The 160 W drive of a bench-top vacuum pump sits in a bay under the pump's aluminium body. Design its housing. Sizes in mm from the pump's axis and base plane.
- Bay: y below -7, z 0 to 39, outside a 56 boss on the axis, with fillets of radius 10 where the boss meets the bay's wall, open at the body's edges (145 square, 159.5 over corners). At -120°, beyond radius 65, a block 17.5 wide hangs to z 33.5.
- Body face: M3 threads at (±56,-15); foam gasket 2.4, squeezed to 1.5.
- Pillar at (0,-62): diameter 12, head 14 x 3.5 from z 0; carries pump load.
- Board: underside z 17; M3 screws at (-56.5,-34.5), (-13.3,-58), (41,-19).
- Transistor heat: 3 thick pad at (-37,-42), squeezed to 2.5; no fan.
- Cable 7.6, gripped at (2,-45) over a clamp's saddle at z 2.4; M3 screws at (5.4,-33.3), (12.1,-51.7).
- Service plug: 13 hole, +x side, y -21.5, z 26.
- 2,000 yearly; tooling repaid within two years.

This box needs towers, bosses, fins and a cable jaw. Die casting forms them in one shot, and only seats and holes are machined afterwards. The die's payback is not yet costed. A380 fills the 2.5 mm walls and conducts heat. Draft is 1° outside and 2° inside.

Two towers and the pillar's head set the housing's height: the rim stops at z 37.5, which squeezes the gasket to 1.5 mm. A sleeve bored 12.5 mm lets the pillar through, and the pump's load bypasses the casting. The rim is notched for the hanging block.

The floor's inner face at z 14.5 squeezes the pad to 2.5 mm. Six fins below that side give the heat to the air. The jaw ends at z 8.8, which leaves the 7.6 mm cable 6.4 mm above the saddle.

The outer wall is 5.5 mm thick at the rim, with flutes 3.3 mm deep. At the service hole's lower edge it is 2.55 mm thick, so a hole only 2.5 mm deep would leave a skin of up to 0.05 mm. The hole is cut 4 mm deep, right through the wall. Everything ends 0.5 mm or more above the bench.

The model, in CadQuery:

```python
"""Drive housing."""

import cadquery as cq
from math import cos, radians, sin, sqrt, tan

CASE_D = 159.5
FLATS = 145
MOUNT_R = 62
PILLAR_D, PILLAR_HEAD_D, PILLAR_HEAD, PILLAR_PLAY = 12, 14, 3.5, 0.5
BAY_Z, BAY_Y, BOSS_D, BAY_FILLET = 39, -7, 56, 10  # the room under the body that the drive fills
PURGE_ANGLE = -120
TAB_W = 17.5
TAB_R = 65
RIM_Z, NOTCH, SKIRT_Z, SUMP_Z, SUMP_X, SUMP_Y, SKIRT_ROUND = 37.5, 5, 8, 0.5, 28, -35, 2.5
DRIVE_PLAY, DRAFT, CORE_DRAFT, WALL, FLOOR_Z, RIBBED_WALL = 1, 1, 2, 2.5, 12, 5.5
FLUTE_TOP, FLUTE_W, FLUTE_DEPTH, FLUTE_PITCH, FLUTE_FIRST, FLUTE_STEP, FLUTES = 35.5, 4.1, 3.3, 9, 27.5, 6, 7
FOOT_D, GUARDS = 17, [(13.5, 4, 3.5), (21.5, 3.2, 0.5)]  # ribs before the cable clamp: x, width, underside
DRIVE_FINS, DRIVE_FIN_Y, DRIVE_FIN_PITCH, DRIVE_FIN_R, DRIVE_FIN_Z = 6, -13.5, 8.5, 66, 1
TOWERS, TOWER_D, TOWER_SEAT = [(-56, -15), (56, -15)], 11, BAY_Z - 4
PILLAR, SLEEVE_D = (0, -MOUNT_R), 15.6  # the pillar passes through the foot, and its head holds the drive's front
PANEL_Y, PANEL_W, SERVICE_D, SERVICE_Z = -21.5, 18, 13, 26
BOARD_Z = 17
BOARD_SCREWS = [(-56.5, -34.5), (-13.3, -58), (41, -19)]
SCREW_BOSS_D = 7.5
CABLE_D, CABLE_Z = 7.6, 6
CLAMP = cq.Location((0.3, -45.6, 0), (0, 0, 1), 20)  # its x runs along the cable, into the drive
CLAMP_L, CLAMP_W, CLAMP_WALL, CLAMP_GRIP, SADDLE_D = 26, 13, 1.6, 4, CABLE_D - 0.4
EAR_X = 9
EAR_Y = 9.8
JAW_BITE = 0.8
TAP_DRILL = {3: 2.5, 5: 4.2, 8: 6.8}

EARS = [(CLAMP * cq.Location((EAR_X, y, 0))).toTuple()[0][:2] for y in (-EAR_Y, EAR_Y)]
SCREW_BOSSES = [(*xy, BOARD_Z) for xy in BOARD_SCREWS] + [(*xy, BOARD_Z - 1) for xy in EARS]


# Each plan is a function that gives its outline, set in by a distance.
def rectangle(length, width):
    return lambda inset: cq.Workplane().rect(length - 2 * inset, width - 2 * inset).val()


def slot(length, width, angle=0):
    return lambda inset: cq.Workplane().slot2D(length - 2 * inset, width - 2 * inset, angle).val()


def rounded(length, width, radius):
    def plan(inset):
        x, y, r = length / 2 - inset, width / 2 - inset, radius - inset
        return (
            cq.Workplane()
            .moveTo(r - x, y)
            .lineTo(x - r, y).tangentArcPoint((r, -r))
            .lineTo(x, r - y).tangentArcPoint((-r, -r))
            .lineTo(r - x, -y).tangentArcPoint((-r, r))
            .lineTo(-x, y - r).tangentArcPoint((r, r))
            .close()
            .val()
        )

    return plan


def flat_corner(case, flat, r):
    """Where the fillet between a flat and the round begins on the flat, and where it ends on the round."""
    side = sqrt((case - r) ** 2 - (flat - r) ** 2)
    return side, side * case / (case - r), (flat - r) * case / (case - r)


def drive_plan(outer=0, inner=0, corner=3):
    """The drive's outline at its rim, set in from the ribbed side and from the side toward the body."""

    def plan(inset):
        case, flat, c = CASE_D / 2 - outer - inset, FLATS / 2 - outer - inset, corner - inset
        side, near, far = flat_corner(case, flat, 5 - inset)
        top = BAY_Y - DRIVE_PLAY - inner - inset
        boss = BOSS_D / 2 + DRIVE_PLAY + inner + inset
        bay = BAY_FILLET - DRIVE_PLAY - inner - inset
        bay_x = sqrt((boss + bay) ** 2 - (top - bay) ** 2)
        boss_x, boss_y = bay_x * boss / (boss + bay), (top - bay) * boss / (boss + bay)
        return (
            cq.Workplane()
            .moveTo(bay_x, top)
            .lineTo(flat - c, top)
            .tangentArcPoint((flat, top - c), relative=False)
            .lineTo(flat, -side)
            .tangentArcPoint((far, -near), relative=False)
            .tangentArcPoint((near, -far), relative=False)
            .tangentArcPoint((side, -flat), relative=False)
            .lineTo(-side, -flat)
            .tangentArcPoint((-near, -far), relative=False)
            .tangentArcPoint((-far, -near), relative=False)
            .tangentArcPoint((-flat, -side), relative=False)
            .lineTo(-flat, top - c)
            .tangentArcPoint((c - flat, top), relative=False)
            .lineTo(-bay_x, top)
            .tangentArcPoint((-boss_x, boss_y), relative=False)
            .tangentArcPoint((boss_x, boss_y), relative=False)
            .tangentArcPoint((bay_x, top), relative=False)
            .close()
            .val()
        )

    return plan


def sump_plan(radius, flat=None, inner=0):
    """The deep corner of the drive."""

    def plan(inset):
        case, r, f = radius - inset, 6 - inner - inset, 3.6 - inset
        x, y = SUMP_X + inner + inset, SUMP_Y - inner - inset
        scale = case / (case - f)
        right = sqrt((case - f) ** 2 - (y - f) ** 2)
        wire = (
            cq.Workplane()
            .moveTo(x + r, y)
            .lineTo(right, y)
            .tangentArcPoint((scale * right, scale * (y - f)), relative=False)
        )
        if flat:
            side, near, far = flat_corner(case, flat - inset, 5 - inset)
            wire = (
                wire.tangentArcPoint((near, -far), relative=False)
                .tangentArcPoint((side, inset - flat), relative=False)
                .lineTo(x + f, inset - flat)
                .tangentArcPoint((-f, f))
            )
        else:
            low = -sqrt((case - f) ** 2 - (x + f) ** 2)
            wire = (
                wire.tangentArcPoint((scale * (x + f), scale * low), relative=False)
                .tangentArcPoint((x, low), relative=False)
            )
        return wire.lineTo(x, y - r).tangentArcPoint((r, r)).close().val()

    return plan


def drafted(plan, start, end, angle=DRAFT):
    """A plan drawn from one height to another, narrowing as it goes."""
    inset = abs(end - start) * tan(radians(angle))
    wires = [plan(0).moved(cq.Location((0, 0, start))), plan(inset).moved(cq.Location((0, 0, end)))]
    return cq.Workplane(obj=cq.Solid.makeLoft(wires, True))


def boss(d, height, angle=DRAFT):
    return cq.Workplane(obj=cq.Solid.makeCone(d / 2 + height * tan(radians(angle)), d / 2, height))


def turned(body, angle):
    return body.rotate((0, 0, 0), (0, 0, 1), angle)


def housing_room():
    """The inside of the drive housing, and the notch for the block that hangs from the body."""
    play = 0.6
    sump = sump_plan(CASE_D / 2 - RIBBED_WALL - 1, inner=WALL + 0.5)
    notch = drafted(rectangle(20, TAB_W + 2 * play), RIM_Z, RIM_Z - NOTCH).translate((TAB_R - play + 10, 0, 0))
    return (
        drafted(drive_plan(RIBBED_WALL, WALL, 2), RIM_Z, FLOOR_Z + WALL, CORE_DRAFT)
        .faces("<Z").edges().fillet(1)
        .union(drafted(sump, FLOOR_Z + WALL + 1, SUMP_Z + WALL, CORE_DRAFT))
        .union(turned(notch, PURGE_ANGLE))
    )


def flute(width, top=FLUTE_TOP):
    """A groove between two ribs; x points out of the wall."""
    grow = top * tan(radians(DRAFT))
    return drafted(rounded(2 * (FLUTE_DEPTH + grow), width + 2 * grow, 0.8 + grow), 0, top)


def housing_casting():
    recess_r, recess_h = CASE_D / 2 - RIBBED_WALL - 1, FLOOR_Z - SKIRT_Z + 1
    recess_w = FLATS - 2 * RIBBED_WALL - 2
    recess = drafted(rectangle(recess_w, recess_w), SKIRT_Z - 1, FLOOR_Z).intersect(
        cq.Workplane(
            obj=cq.Solid.makeCone(
                recess_r, recess_r - recess_h * tan(radians(DRAFT)), recess_h, cq.Vector(0, 0, SKIRT_Z - 1)
            )
        )
    )
    sump = (
        drafted(sump_plan(CASE_D / 2, FLATS / 2), RIM_Z, SUMP_Z)
        .faces("<Z").edges().fillet(SKIRT_ROUND)
    )
    # this presses the cable into the clamp's saddle
    jaw = (
        drafted(rounded(CLAMP_GRIP - 1, SADDLE_D - 0.6, 0.8), FLOOR_Z, CABLE_Z + SADDLE_D / 2 - JAW_BITE)
        .translate((CLAMP_GRIP / 2, 0, 0))
        .val()
        .moved(CLAMP)
    )
    window = (
        drafted(rounded(17, CLAMP_W - 2 * CLAMP_WALL, 2), FLOOR_Z, FLOOR_Z + WALL)
        .translate((CLAMP_L - CLAMP_WALL - 17 / 2, 0, 0))
        .val()
        .moved(CLAMP)
    )
    foot = (
        boss(FOOT_D, FLUTE_TOP - SUMP_Z)
        .rotate((0, 0, 0), (1, 0, 0), 180)
        .translate((*PILLAR, FLUTE_TOP))
        .faces("<Z").edges().fillet(0.9)
    )

    housing = (
        drafted(drive_plan(), RIM_Z, SKIRT_Z)
        .faces("<Z").edges().fillet(SKIRT_ROUND - 0.2)
        .cut(recess)
        .union(sump)
        .union(cq.Workplane(obj=jaw))
    )
    for k in range(DRIVE_FINS):
        y = DRIVE_FIN_Y - k * DRIVE_FIN_PITCH
        left, right = -(DRIVE_FIN_R ** 2 - y ** 2) ** 0.5, -32 if k == 0 else -28
        fin = drafted(slot(right - left + WALL, WALL), FLOOR_Z, DRIVE_FIN_Z)
        housing = housing.union(fin.translate(((left + right) / 2, y, 0)))
    for x, width, low in GUARDS:
        length = 2 * (FLATS / 2 - 4 - MOUNT_R - 1) + width
        guard = drafted(slot(length, width, 90), FLOOR_Z, low)
        housing = housing.union(guard.translate((x, -MOUNT_R - 1, 0)))

    groove, short, panel = flute(FLUTE_W), flute(FLUTE_W, FLUTE_TOP - NOTCH), flute(PANEL_W)
    for k in range(FLUTES):
        for s in (-1, 1):
            cutter = (short if s < 0 and k < 2 else groove).translate((CASE_D / 2, 0, 0))
            housing = housing.cut(turned(cutter, s * (FLUTE_FIRST + k * FLUTE_STEP) - 90))
        cutter = groove.translate((FLATS / 2, (k - FLUTES // 2) * FLUTE_PITCH, 0))
        housing = housing.cut(turned(cutter, -90))
    for s in (-1, 1):
        housing = housing.cut(panel.translate((s * FLATS / 2, PANEL_Y, 0)))

    housing = housing.union(foot).cut(housing_room())
    for xy in TOWERS:
        housing = housing.union(boss(TOWER_D, BAY_Z - FLOOR_Z - 1, CORE_DRAFT).translate((*xy, FLOOR_Z + 1)))
    for x, y, z in SCREW_BOSSES:
        housing = housing.union(boss(SCREW_BOSS_D, z - FLOOR_Z - 1, CORE_DRAFT).translate((x, y, FLOOR_Z + 1)))
    housing = housing.union(boss(SLEEVE_D, RIM_Z - FLOOR_Z - 1, CORE_DRAFT).translate((*PILLAR, FLOOR_Z + 1)))
    for x, y in TOWERS:  # these tie the towers to the walls
        web = drafted(rectangle(TOWER_D, 4.4), FLOOR_Z + 1, RIM_Z, CORE_DRAFT)
        housing = housing.union(web.translate((x, y + 4, 0)))
    return housing.cut(cq.Workplane(obj=window))


tilt = radians(DRAFT)
service = (
    cq.Workplane(
        cq.Plane(
            origin=(FLATS / 2 - FLUTE_DEPTH, PANEL_Y, FLUTE_TOP),
            xDir=(0, 1, 0),
            normal=(cos(tilt), 0, -sin(tilt)),
        )
    )
    .center(0, SERVICE_Z - FLUTE_TOP)
    .circle(SERVICE_D / 2)
    .extrude(WALL + 1.5, both=True)  # right through: draft thickens the wall to 2.55 at the hole's lower edge
)

housing = (
    housing_casting()
    .cut(cq.Workplane().pushPoints(TOWERS).circle(TAP_DRILL[8] / 2).extrude(TOWER_SEAT))
    .cut(cq.Workplane().pushPoints([PILLAR]).circle((PILLAR_D + PILLAR_PLAY) / 2).extrude(BAY_Z))
    .cut(cq.Workplane().pushPoints([PILLAR]).circle((PILLAR_HEAD_D + PILLAR_PLAY) / 2).extrude(PILLAR_HEAD))
    .cut(cq.Workplane().pushPoints(TOWERS).circle(3.4 / 2).extrude(BAY_Z + 1))
    .cut(
        cq.Workplane("XY", origin=(0, 0, FLOOR_Z))
        .pushPoints([(x, y) for x, y, _ in SCREW_BOSSES])
        .circle(3 / 2)
        .extrude(BOARD_Z - FLOOR_Z)
    )
    .cut(service)
)

result = housing
```
